Four of these per robot, 400 a year: the finger that presses a rubber pad against the goods.

It is screwed to the inner face of a sliding jaw. Heights are from the jaw's lower edge. The jaw's face is 9.5 mm high, with two M2.5 threads 4.75 mm up, 3 mm either side of the finger's centre line. The pad is 26 mm wide, 32 high and 2 thick, glued on from 26 to 58 mm up. It takes 130 N outward at its middle, 42 mm up.

An opposite finger faces this one, and the pads meet when the gripper closes. The opposite jaw then slides past beside the foot. It stays 8.2 mm from the centre line up to 9.5 mm high, and its screw heads stay 12.1 mm away up to 12.5 mm. The finger's own jaw reaches past the foot on the other side, also 8.2 mm from the centre line and 9.5 mm high, with a 2.1 mm radius in the corner at its face. On it an M2 screw head stands 8.5 mm from the centre line, up to 11.5 mm high, and an M3 head 12.1 mm, up to 12.5 mm.

Room: 62 mm high, 8 mm thick. Indoor use, with many knocks.

The two jaws give the finger its outline. The foot may only be narrow, the pad wants 26 mm. So the foot is 12 mm wide, 2.2 mm clear of the passing jaw, and widens only from about 9.5 mm up, on a slope that also clears the screw heads, the nearest of them, the M2 head, by 0.6 mm.

Bending is worst at the jaw's upper edge, 32.5 mm below the pad's middle: 130 N × 32.5 mm = 4.2 N m. On 12 by 6 mm (72 mm³) that is 59 MPa, far below the 276 MPa at which 6061-T6 yields. The jaw's edge acts as the pivot, so the two screws, 4.75 mm lower, pull with 890 N together.

Their heads are countersunk. With the pads closed only 4 mm remain between the two fingers, and facing cap heads would need 5.

The finger is milled from a block, tumbled and anodised. Corners at the tip have a 4 mm radius like the pad's.

CAD program (build123d, mm):

```python
"""Finger, drawn in its place in the open gripper: z = 72 is the jaw's lower edge, y = 40.5 the jaw's face, and the pad's side looks to -y."""

from typing import NamedTuple
from build123d import *

PITCH = {2: 0.4, 2.5: 0.45, 3: 0.5, 4: 0.7, 5: 0.8, 6: 1, 8: 1.25}
CLEAR = {2: 2.4, 2.5: 2.9, 3: 3.4, 4: 4.5, 5: 5.5, 6: 6.6, 8: 9}
SUNK_HEAD = 2.24  # ISO 10642, in diameters
GRIP_DECK = 62
GRIP_OPEN = 32.5
JAW_Z = GRIP_DECK + 10
JAW_H = 9.5
FINGER_T = 6
FINGER_HALF = 13
FINGER_TIP = 130
PAD_T = 2
CUT = Mode.SUBTRACT
REAR = (0, 1, 0)
SIDES = (1, -1)


def grid(xs, ys):
    return [(x, y) for x in xs for y in ys]


def both(*values):
    return [s * v for v in values for s in SIDES]


def mirrored(points):
    """The points, and then their images across x = 0 in reverse order."""
    return [*points, *((-p[0], *p[1:]) for p in reversed(points) if p[0])]


def facing(point, way):
    return Plane(point, z_dir=way).location


def plane_at(axis, level):
    """The sketch plane square to an axis. Its coordinates are y, z across x; x, z across y; x, y across z."""
    return {"x": Plane.YZ.offset(level), "y": Plane.XZ.offset(-level), "z": Plane.XY.offset(level)}[axis]


def outline(points):
    """A face through corners (u, v) or (u, v, radius)."""
    with BuildSketch(mode=Mode.PRIVATE) as sketch:
        turn = sum(a[0] * b[1] - a[1] * b[0] for a, b in zip(points, [*points[1:], points[0]]))
        Polygon(*[p[:2] for p in (points if turn > 0 else points[::-1])], align=None)
        for u, v, radius in (p for p in points if len(p) > 2 and p[2]):
            fillet(sketch.vertices().sort_by_distance((u, v, 0))[0], radius)
    return sketch.face()


def prism(face, a, b, axis="z", mode=Mode.ADD):
    """Extrudes a face from a to b along an axis."""
    way = {"x": (1, 0, 0), "y": (0, 1, 0), "z": (0, 0, 1)}[axis]
    return extrude(plane_at(axis, min(a, b)) * face, abs(b - a), dir=way, mode=mode)


def spun(profile):
    """The solid of a profile (r, z) turned about z."""
    return Solid.revolve(Plane.XZ * outline(profile), 360, Axis.Z)


class Drilling(NamedTuple):
    """A hole from a point on a face. d is the thread's size if it is tapped; depth is that of the full diameter."""
    at: tuple
    along: tuple
    d: float
    depth: float
    thread: float = 0  # tapped length
    sink: float = 0
    reamed: bool = False

    drill = property(lambda h: h.d - PITCH[h.d] if h.thread else h.d)


def sunk(points, along, d, depth):
    return [Drilling(p, along, CLEAR[d], depth, sink=SUNK_HEAD * d) for p in points]


def level(spots, value, axis="z"):
    """Sketch points as points in space."""
    return [{"x": (value, u, v), "y": (u, value, v), "z": (u, v, value)}[axis] for u, v in spots]


def drill(drillings):
    tools = []
    for h in drillings:
        r, core = h.d / 2, h.drill / 2
        mouth = [(h.sink / 2 + 1.4, 1.4), (r, r - h.sink / 2)] if h.sink else [(r, 0)]
        step = [(r, -h.thread), (core, -h.thread)] if h.thread else []
        tools.append(facing(h.at, -Vector(h.along)) * spun([(0, mouth[0][1]), *mouth, *step, (core, -h.depth), (0, -h.depth - 0.6 * core)]))
    add(tools, mode=CUT)


FINGER_BACK, FINGER_SCREWS = GRIP_OPEN + PAD_T + FINGER_T, grid(both(3), [JAW_Z + JAW_H / 2])

with BuildPart() as finger:
    prism(outline(mirrored([(6, JAW_Z + 0.5), (6, JAW_Z + JAW_H + 1, 2), (FINGER_HALF, JAW_Z + JAW_H + 6, 3), (FINGER_HALF, FINGER_TIP, 4)])), FINGER_BACK - FINGER_T, FINGER_BACK, "y")
    drill(sunk(level(FINGER_SCREWS, FINGER_BACK - FINGER_T, "y"), REAR, 2.5, FINGER_T + 1))

result = finger.part
```
